Design the body that rides on a probe stand's cross slide and carries its vertical slide and micrometer. Datum: the rail's base plane at the body's centre, x along the travel, y rear, z up.

- Rail 24 × 8 mm, 39.2 mm long, between a bracket at its +x end and an end block at the other. A trough along it, 16 mm wide and open above z 1, takes the cross slide's own spindle and spring, with the lug and pin that they act on.
- 2 mm rods at y ±14.7, z 2.3 and 5.7. Behind them on +y, 1.5 mm for a gib and its three M2.5 set screws.
- In the tunnel's roof, z 8.5: lug screws M2.5 at x 5.2 and −0.8, y −4.2; a 2 mm pin at x −9.3, y 4.2.
- End plates: M3 at y ±16, z 10.4.
- Front face, y −22.2: rail 38.1 mm tall centred at z 23, M2 screws on an 11 mm square, 2.5 mm dowels at (x −5.5, z 13.2) and (5.5, 24).
- Micrometer collar: spigot 12.97 mm across and 9.3 mm long, at y −13.5, seated at z 40.7. Its 5 mm spindle reaches down to z 21.7.
- A 5 mm square pusher enters 12 mm from the front and sweeps z 15.4 to 27.8.
- Load: 30 N sideways at the top.
- 300 a year.

Three fits have to agree here: the ball channels, the front face and the collar bore. One block of 6061, milled and anodised with the fits masked, holds them together.

The collar bore is 13 mm across and 9.7 mm deep, so the collar seats on the top face and not on the bore's floor. It leaves a 2.2 mm wall at the front. Two M4 cross screws at z 34 clamp the spigot. Below it, a 6.6 mm well clears the spindle and ends at z 19.

The front window is 5.6 mm wide and 12.5 mm deep, which gives the pusher 0.3 mm on each side and 0.5 mm at its end. The M2 threads stand 1.7 mm clear of it.

The gib-side wall is 5 mm thick, two diameters of thread for the M2.5 set screws.

The upper rear edge is cut off over 21 × 21 mm. That takes off 21²/2 × 38.1 mm³, about 23 g.

CAD program (CadQuery, mm):

```python
"""Housing."""

from math import sqrt
import cadquery as cq

PITCH = {2: 0.4, 2.5: 0.45, 3: 0.5}
TAP_DEPTH = 5.5
PEDESTAL, WIDTH, CARRIAGE, SPAN = 39.2, 24, 38.1, 44.4
GAP, RACE = 0.3, 4
TRAVEL, OFFSET, AHEAD = 12.7, 2, 10.8
SCREW, GIB_SCREWS = (16, 10.4), (-14.5, 0, 14.5)
Z_TRAVEL, Z_OFFSET, Z_AHEAD = 6.35, -4, 1.3
OVERRUN = 0.5  # from each end of the rated travel to the stop
ROD_D, CHANNEL_W = 2, 5.4
LAND_W, LAND_H = 1.2, 1.1  # keeps the two rods of a channel in their corners
BALL_D = 3
ROD_RISE = (CHANNEL_W - ROD_D) / 2
ROD_REACH = sqrt(((BALL_D + ROD_D) / 2) ** 2 - ROD_RISE**2)
RACE_GAP = 2 * ROD_REACH - ROD_D
TUNNEL_H = 8.5
GIB_ROOM = 1.5
GIB_WALL = (SPAN - WIDTH) / 2 - RACE_GAP - ROD_D - GIB_ROOM
DRIVE_Y = 4.2  # spindle on one side of the trough, spring on the other
LUG_SCREWS = (10, 16)
PIN_DEPTH = 5
HOOK_D = 2
HOUSING_H, SLOPE, EDGE_R = 40.7, 21, 2
COLUMN_Y, CROSS_Z = -13.5, 34
COLLAR_H = 6.8
SPIGOT_BORE = 13
SPIGOT_DEPTH = 9.7
Z_PEDESTAL_Z = 23
PEDESTAL_SCREWS, PEDESTAL_DOWELS = 11, ((-9.8, 5.5), (1, -5.5))
DOWEL_SEAT = 2.48
PUSHER_W = 5
BALL_DEPTH = 2.2
WINDOW_W, WINDOW_L, WINDOW_R, WINDOW_DEPTH = 5.6, 14.55, 2.2, 12.5
WELL_D = 6.6
WELL_Z = 19
STEM_L, SPINDLE_OUT = 9.5, 17.5  # the spindle stands this far out of the stem at zero
Z_HEAD_RISE = 1.2
SIDES = (-1, 1)

# The thrust lug meets the bracket at one end of the travel.
LUG_X = PEDESTAL / 2 - OFFSET - (TRAVEL - AHEAD + OVERRUN)
# The hook pin meets the end block at the other.
HOOK_X = (HOOK_D - PEDESTAL) / 2 - OFFSET + AHEAD + OVERRUN

Z_TIP = HOUSING_H + COLLAR_H + Z_HEAD_RISE - STEM_L - SPINDLE_OUT + Z_AHEAD
PUSHER_X = Z_TIP - (BALL_D - BALL_DEPTH) - PUSHER_W / 2 - Z_PEDESTAL_Z - Z_OFFSET
WINDOW_X = Z_OFFSET + PUSHER_X + (Z_TRAVEL - 2 * Z_AHEAD) / 2

# Drilled faces, each plane looking out of the material
TOP = cq.Plane((0, 0, HOUSING_H), (1, 0, 0), (0, 0, 1))
FRONT = cq.Plane((0, -SPAN / 2, Z_PEDESTAL_Z), (0, 0, 1), (0, -1, 0))
BACK = cq.Plane((0, SPAN / 2, 0), (-1, 0, 0), (0, 1, 0))
TUNNEL_ROOF = cq.Plane((0, 0, TUNNEL_H), (1, 0, 0), (0, 0, -1))  # local y runs along -Y

FRONT_HOLES = [(x * PEDESTAL_SCREWS / 2, y * PEDESTAL_SCREWS / 2) for x in SIDES for y in SIDES]
HOUSING_SIDE = [(-SPAN / 2, GAP), (SPAN / 2, GAP), (SPAN / 2, HOUSING_H - SLOPE), (SPAN / 2 - SLOPE, HOUSING_H), (-SPAN / 2, HOUSING_H)]


def drill(body, plane, points, d, depth):
    return body.cut(cq.Workplane(plane).pushPoints(points).circle(d / 2).extrude(-depth))


def tap_blind(body, plane, points, d, depth=TAP_DEPTH):
    body = drill(body, plane, points, d, depth)
    return drill(body, plane, points, d - PITCH[d], depth + 2 * PITCH[d])


housing = (
    cq.Workplane("YZ")
    .polyline(HOUSING_SIDE)
    .close()
    .extrude(CARRIAGE / 2, both=True)
    .edges("not (<Z or <Y)")
    .fillet(EDGE_R)
)

# Column seat, well and cross hole
housing = drill(housing, TOP, [(0, COLUMN_Y)], SPIGOT_BORE, SPIGOT_DEPTH)
housing = drill(housing, TOP, [(0, COLUMN_Y)], WELL_D, HOUSING_H - WELL_Z)
housing = housing.cut(
    cq.Workplane("YZ").center(COLUMN_Y, CROSS_Z).circle(4 / 2).extrude(CARRIAGE / 2, both=True)
)

# Front face
window = cq.Sketch().rect(WINDOW_L, WINDOW_W).vertices().fillet(WINDOW_R)
housing = housing.cut(
    cq.Workplane(FRONT).center(WINDOW_X, 0).placeSketch(window).extrude(-WINDOW_DEPTH)
)
housing = tap_blind(housing, FRONT, FRONT_HOLES, 2)
housing = drill(housing, FRONT, PEDESTAL_DOWELS, DOWEL_SEAT, PIN_DEPTH)

# Tunnel and ball channels
tunnel = (
    cq.Workplane("YZ")
    .center(0, TUNNEL_H / 2)
    .rect(WIDTH + 2 * RACE_GAP, TUNNEL_H)
    .extrude(CARRIAGE / 2, both=True)
)
channels = (
    cq.Workplane("YZ")
    .center(GIB_ROOM / 2, RACE)
    .rect(WIDTH + 2 * (RACE_GAP + ROD_D) + GIB_ROOM, CHANNEL_W)
    .extrude(CARRIAGE / 2, both=True)
)
land = (
    cq.Workplane("YZ")
    .center(-WIDTH / 2 - RACE_GAP - ROD_D, RACE)
    .rect(2 * LAND_H, LAND_W)
    .extrude(CARRIAGE / 2, both=True)
)
housing = housing.cut(tunnel.union(channels).cut(land))

# Screw and pin holes of the carriage
for end in SIDES:
    end_face = cq.Plane((end * CARRIAGE / 2, 0, 0), (0, end, 0), (end, 0, 0))
    housing = tap_blind(housing, end_face, [(side * SCREW[0], SCREW[1]) for side in SIDES], 3)
housing = drill(housing, BACK, [(x, RACE) for x in GIB_SCREWS], 2.5, GIB_WALL)
housing = tap_blind(housing, TUNNEL_ROOF, [(LUG_X - x, DRIVE_Y) for x in LUG_SCREWS], 2.5)
housing = drill(housing, TUNNEL_ROOF, [(HOOK_X, -DRIVE_Y)], HOOK_D, PIN_DEPTH)

result = housing
```
